- First gear of a servo's reduction, fixed on the motor shaft; 50,000 a year.
- Heights are from the motor's mounting face. The shaft is 1.5 mm across its knurl and ends at 3.8 mm. The motor's 5 mm pilot ends at 1.2 mm.
- It drives a brass wheel at 9 mm centres: 51 teeth, module 0.3, profile shift −0.3, 20° pressure angle, between heights 2.7 and 3.7 mm. The ratio must be 5.67 to 1.
- Room round the shaft: 4.5 mm diameter, with a ceiling at 4.2 mm.
- Load: 7.9 mN m at stall, 12,900 rpm running free, both directions, greased, up to 70 °C.
- The shop's finest gear cutter is module 0.3.

51 teeth at 5.67 to 1 means 9 teeth, and 9 mm centres call for a profile shift of +0.3 to match the wheel. The shift also thickens the roots, which so small a count would otherwise undercut badly.

At stall the tooth force is 7.9 / 1.35 = 5.9 N. Over 1 mm of face that is roughly 65 MPa at the root, so free-cutting brass is strong enough and needs no hardening. It is turned and drilled from bar, then hobbed.

The bore is 1.45 mm, so the 1.5 mm knurl bites into it and carries the torque without a key or glue. That leaves 0.34 mm of metal under the tooth roots.

The wheel is only 1 mm thick, but I make the pinion 2.2 mm long for grip on the shaft. It sits from 1.6 to 3.8 mm: clear of the pilot by 0.4 mm, flush with the shaft's end and 0.4 mm below the ceiling.

The model, in CadQuery:

```python
"""Motor pinion. z = 0 is its lower end, 1.6 mm above the motor's mounting face."""

import math
import cadquery as cq

MOTOR_PINION = (0.3, 9, 0.3)
PRESSURE_ANGLE, BACKLASH = 20, 0.025
MOTOR_PINION_T = 2.2
MOTOR_PINION_BORE = 1.45


def tip_d(gear):
    module, teeth, shift = gear
    return module * (teeth + 2 + 2 * shift)


def root_d(gear):
    return tip_d(gear) - 4.5 * gear[0]


def tooth_outline(gear):
    """Involute spur gear with round roots and a tooth on +X."""
    module, teeth, shift = gear
    alpha, pitch = math.radians(PRESSURE_ANGLE), 2 * math.pi / teeth
    base, root, tip = module * teeth / 2 * math.cos(alpha), root_d(gear) / 2, tip_d(gear) / 2
    half_tooth = (math.pi / 2 + 2 * shift * math.tan(alpha) - BACKLASH / module) / teeth + math.tan(alpha) - alpha

    def polar(radius, angle):
        return radius * math.cos(angle), radius * math.sin(angle)

    def flank(radius, side, centre):
        roll = math.acos(min(base / radius, 1))
        return polar(radius, centre + side * (half_tooth - math.tan(roll) + roll))

    foot = root + 0.3 * module
    start = max(base, foot)
    radii = [start + (tip - start) * (k / 4) ** 1.5 for k in range(5)]
    outline = cq.Workplane("XY").moveTo(*flank(foot, -1, 0))
    for centre in (k * pitch for k in range(teeth)):
        if foot < base:
            outline = outline.lineTo(*flank(base, -1, centre))
        outline = (
            outline.spline([flank(r, -1, centre) for r in radii[1:]], includeCurrent=True)
            .threePointArc(polar(tip, centre), flank(tip, 1, centre))
            .spline([flank(r, 1, centre) for r in radii[-2::-1]], includeCurrent=True)
        )
        if foot < base:
            outline = outline.lineTo(*flank(foot, 1, centre))
        outline = outline.threePointArc(polar(root, centre + pitch / 2), flank(foot, -1, centre + pitch))
    return outline.close()


result = (
    tooth_outline(MOTOR_PINION)
    .extrude(MOTOR_PINION_T)
    .faces(">Z")
    .workplane(origin=(0, 0, MOTOR_PINION_T))
    .hole(MOTOR_PINION_BORE)
)
```
